It joins a drone's landing leg, a carbon tube of 14 mm outside and 12 mm inside diameter, to the underside of an arm. With the middle of its top face as datum, two clamps 5 mm thick and 42 mm wide bear on that face, centred 15.5 mm to either side along the arm. Four M3 screws come down through them, 17 mm to either side across the arm, and reach 4 mm below the face. The leg hangs straight down from the datum to the ground, 358 mm below. A hard landing pushes up with 230 N, and a skidding foot pulls sideways with 82 N in any direction. The leg is never removed from this part. Yearly need: 600.

The skid is the hard case: 82 N × 0.358 m = 29 N m at the top face. Pulled along the arm, the part tips about a clamp's outer edge, 33.5 mm from the far screws, so those two carry about 440 N each. M3 threads through a 4 mm aluminium flange can hold that.

The flange is 39 by 42 mm, which leaves 2.5 mm of metal outside each screw. Below it a boss 17 mm across runs down to 36 mm, and a cone from 28 mm spreads its load into the flange.

The leg is never removed, so I bond it in and need no screws there. The bore is 14.25 mm for the adhesive and 33 mm deep. About the middle of the bond the skid's moment is 27.8 N m, which together with the pull itself presses on the bond with about 6 × 27,800 / (14 × 33²) + 82 / (14 × 33) = 11 MPa. A 3 mm floor takes the landing's push.

Boss and bore are turned from 6061-T6; the flange is then milled and tapped.

CAD program (CadQuery, mm):

```python
"""Leg socket."""

import cadquery as cq

BOND = 0.25
LEG_D = 14
CLAMP_SPAN = 31
CLAMP_SCREW_Y = 17
LEG_FLANGE, LEG_FLANGE_T, LEG_CONE_D, LEG_CONE_L = (39, 42, 4), 4, 28, 10
LEG_BOSS_D, LEG_BOSS_L, LEG_FLOOR = 17, 36, 3  # bonded 33 deep, a leg that skids with 82 N presses 11 MPa on the adhesive
LEG_SCREWS = [(x, y) for x in (-CLAMP_SPAN / 2, CLAMP_SPAN / 2) for y in (-CLAMP_SCREW_Y, CLAMP_SCREW_Y)]

flange = (
    cq.Workplane("XY")
    .rect(*LEG_FLANGE[:2])
    .extrude(-LEG_FLANGE_T)
    .edges("|Z")
    .fillet(LEG_FLANGE[2])
)
boss = (
    cq.Workplane("XZ")
    .polyline([
        (0, -LEG_FLANGE_T),
        (LEG_CONE_D / 2, -LEG_FLANGE_T),
        (LEG_BOSS_D / 2, -LEG_FLANGE_T - LEG_CONE_L),
        (LEG_BOSS_D / 2, -LEG_BOSS_L),
        (0, -LEG_BOSS_L),
    ])
    .close()
    .revolve(360, (0, 0), (0, 1))
)
bore = cq.Workplane("XY", origin=(0, 0, -LEG_FLOOR)).circle((LEG_D + BOND) / 2).extrude(-LEG_BOSS_L)

socket = (
    flange.union(boss)
    .cut(bore)  # the leg is bonded in
    .faces("<Z")
    .edges()
    .chamfer(0.5)
    .faces(">Z")
    .workplane(origin=(0, 0, 0))
    .pushPoints(LEG_SCREWS)
    .hole(3)
)

result = socket
```
